Two of these links drive the wings of a small amphibious robot, each joining a shared crank pin to the rocker of one wing, 27.5 mm away centre to centre. Both pins are 5 mm and run in polymer bushes 6 mm outside and 3 mm long, which the link holds; the two links turn side by side, so each has a space 3.2 mm wide, and nothing may reach more than 6 mm from the upper pin toward the rocker hubs. The link takes 127 N in push and pull, up to 11 times a second, in air, fresh water and sea water, and the workshop needs twenty a year.

A flat link with two eyes does this job, so I laser-cut it from 2.5 mm 6061-T6 sheet and then ream both eyes to 6 mm for the bushes. One face of each eye has a 0.3 mm lead-in for pressing them in.

The eyes are 9 mm across, within the 6 mm reach limit. Their weakest section is (9 - 6) x 2.5 = 7.5 mm², which sees 127 / 7.5 = 17 MPa. The shank is 3.5 mm wide and sees 14.5 MPa. Buckling across the sheet would take about 2,000 N by Johnson's formula, as the shank is too stocky for Euler's. Both stresses are low enough for a load that reverses at every beat. Fillets of 5 mm lead the shank into the eyes.

The sheet is thinner than the bushes are long. Centred, each bush stands 0.25 mm proud on both sides, so polymer rubs against the neighbours and not aluminium. Tumbling breaks the cut edges, and anodising protects the metal from water.

CAD program (CadQuery, mm):

```python
"""Connecting rod."""

import cadquery as cq

ROD_BUSH = (5, 6, 3)
ROD_CENTRES = 27.5
ROD_EYE = 9
ROD_SHANK = 3.5
ROD_T = 2.5
EDGE = 0.3


def dog_bone(centres, eye, shank, radius, thickness):
    """Two eyes on the X axis, the first at the origin, and a slimmer shank between them."""
    eyes = cq.Workplane("XY").pushPoints([(0, 0), (centres, 0)]).circle(eye / 2).extrude(thickness)
    return (
        cq.Workplane("XY")
        .box(centres, shank, thickness, centered=(False, True, False))
        .union(eyes)
        .edges("|Z")
        .filter(lambda e: abs(e.Center().y) > 1)
        .fillet(radius)
    )


rod = (
    dog_bone(ROD_CENTRES, ROD_EYE, ROD_SHANK, 5, ROD_T)
    .faces(">Z")
    .workplane(origin=(0, 0, ROD_T))
    .pushPoints([(0, 0), (ROD_CENTRES, 0)])
    .cskHole(ROD_BUSH[1], ROD_BUSH[1] + 2 * EDGE, 90)
)

result = rod
```
